A sheet-steel cover slides forward over an opening in a vehicle's deck, and two of these pull its front edge down onto a foam gasket. When home, the cover's underside is 2 mm above the deck, which is 1.5 thick, and the hook must bear on the lower edge of the opening. It is fixed to the cover's underside, behind that edge. The foam pushes up with about 50 N on each hook. The cover has 15 mm of sliding travel. The hull is damp and 300 are needed a year.

The edge to be gripped lies 2 + 1.5 = 3.5 mm below the cover. A strip of 1.5 mm DC01 steel with a single bend gets there: a flat lap of 20 mm for spot welds, then a ramp falling at 20 degrees that meets the edge 3.5 mm down.

The ramp runs on 10 mm under the deck, inside the 15 mm of travel, so the hook comes free when the cover is slid back. Over those 10 mm it drops 3.6, enough to catch a cover that still sits high on fresh foam.

The hook is 40 mm wide. With 50 N acting 9.6 mm from the bend, the stress is 480 / 15 = 32 MPa, well within soft sheet. At 20 degrees the ramp may slip back, so the cover's screws have to hold it forward.

Bare DC01 would rust in the damp hull, so the hook is painted together with the cover, after welding. The ramp rubs on the deck's edge, and its paint needs touching up where it wears through.

CAD program (build123d, mm):

```python
"""Cover hook. Hangs under the rear cover, z = 0; its ramp bears on the lower edge of the deck's opening, at y = 0."""

import math
from build123d import *

SKIN_T = 1.5  # sheet of the deck, the cover and this hook
COVER_GAP = 2  # on its squeezed gasket
HOOK_W, HOOK_LAP, HOOK_REACH, HOOK_ANGLE = 40, 20, 10, 20  # two ramps draw the cover's front down on its gasket


def beside(line, distance):
    """The polyline that runs at a distance on the right of another."""
    ways = [(Vector(b) - Vector(a)).normalized() for a, b in zip(line, line[1:])]
    normals = [Vector(w.Y, -w.X) for w in ways]
    mitres = [(a + b) / (1 + a.dot(b)) for a, b in zip(normals[:1] + normals, normals + normals[-1:])]
    return [tuple(Vector(p) + m * distance)[:2] for p, m in zip(line, mitres)]


def outline(points, radii=None):
    """A polygon; radii maps corners to their fillets."""
    with BuildSketch(mode=Mode.PRIVATE) as shape:
        with BuildLine():
            Polyline(*points, close=True)
        make_face()
        for point, radius in (radii or {}).items():
            fillet(shape.vertices().sort_by_distance((*point, 0))[0], radius)
    return shape.sketch


def bent(line, thickness):
    """Section of a sheet that lies on the right of a line, bent with an inner radius of one thickness."""
    other, radii = beside(line, thickness), {}
    for a, b, c, twin in zip(line, line[1:], line[2:], other[1:]):
        left = (Vector(b) - Vector(a)).cross(Vector(c) - Vector(b)).Z > 0
        radii[b], radii[twin] = (thickness, 2 * thickness) if left else (2 * thickness, thickness)
    return outline(line + other[::-1], radii)


drop, slope = COVER_GAP + SKIN_T, math.tan(math.radians(HOOK_ANGLE))
with BuildPart() as hook:
    with BuildSketch(Plane.YZ):
        add(bent([(-HOOK_REACH, -drop - HOOK_REACH * slope), (drop / slope, 0), (drop / slope + HOOK_LAP, 0)], SKIN_T))
    extrude(amount=HOOK_W / 2, both=True)

result = hook.part
```
